Inside a robot gun's collision clutch, this part passes the spring's force to a tilting plate. It must also trip a switch and end the travel.

Heights are from its lower face at rest.
- Case: 50 mm bore, closed at 35 mm. Upward travel must end at 5 mm.
- Spring: 38 mm outside diameter, 32.5 mm long at rest between its seats, 445 N; 630 N at full travel.
- Plate below: a tilt pushes up at one point 16 mm off axis. The plate has a 3 mm air hole on the axis.
- Switch: a 2 mm plunger with a round end points at the axis at 20.5 mm, its tip 23.7 mm from the axis. It must move out 0.4 mm within the first 1 mm of lift, and never more than 1.7 mm.
- Runs in grease. 1,000 a year.

An off-centre push could jam a short piston. With a 30 mm skirt and a push 16 mm off axis, it jams only above a friction of about 30 / (2 x 16) = 0.9, so grease gives ample margin. The same 30 mm makes the rim meet the case after 35 - 30 = 5 mm.

The skirt slides and cams, so I turn it from 16MnCr5, case harden it and grind it to 49.9 mm.

The switch works from a groove 46 mm in diameter with 30° flanks. The plunger rests on the lower flank and moves 0.4 mm after 0.4 / tan 30° = 0.7 mm of lift. Further up it rides on the plain skirt, 1.25 mm out, inside its 1.7 mm limit.

A 40.5 mm pocket holds the spring on a 2.5 mm floor and leaves 2.75 mm of wall behind the groove. A 3 mm hole lets the trapped air out.

CAD program (CadQuery, mm):

```python
"""Piston. The lower flank of its groove is the cam for the switch; its rim meets the case's crown, which ends every kind of travel."""

from math import radians, tan
import cadquery as cq

GAP = 0.1  # the piston's play in the bore, on the diameter
BORE_D = 50
PISTON_H, PISTON_FLOOR, POCKET_D = 30, 2.5, 40.5
VENT_D = 3
CAM_D, CAM_Z, CAM_W, CAM_ANGLE = 46, 21.4, 1, 30  # the groove that the switch's plunger rests in

d = BORE_D - GAP
flank = (d - CAM_D) / 2 / tan(radians(CAM_ANGLE))
outer_edge = cq.selectors.RadiusNthSelector(-1)

piston = (
    cq.Workplane("XZ")
    .polyline([
        (VENT_D / 2, 0), (d / 2, 0), (d / 2, CAM_Z - flank), (CAM_D / 2, CAM_Z),
        (CAM_D / 2, CAM_Z + CAM_W), (d / 2, CAM_Z + CAM_W + flank),
        (d / 2, PISTON_H), (POCKET_D / 2, PISTON_H), (POCKET_D / 2, PISTON_FLOOR), (VENT_D / 2, PISTON_FLOOR),
    ])
    .close()
    .revolve(360, (0, 0, 0), (0, 1, 0))
)
piston = piston.faces("<Z").edges(outer_edge).chamfer(0.5)
piston = piston.faces(">Z").edges().chamfer(0.5)
piston = piston.faces("+Z").faces("<Z").edges(outer_edge).fillet(0.8)  # the pocket's floor

result = piston
```
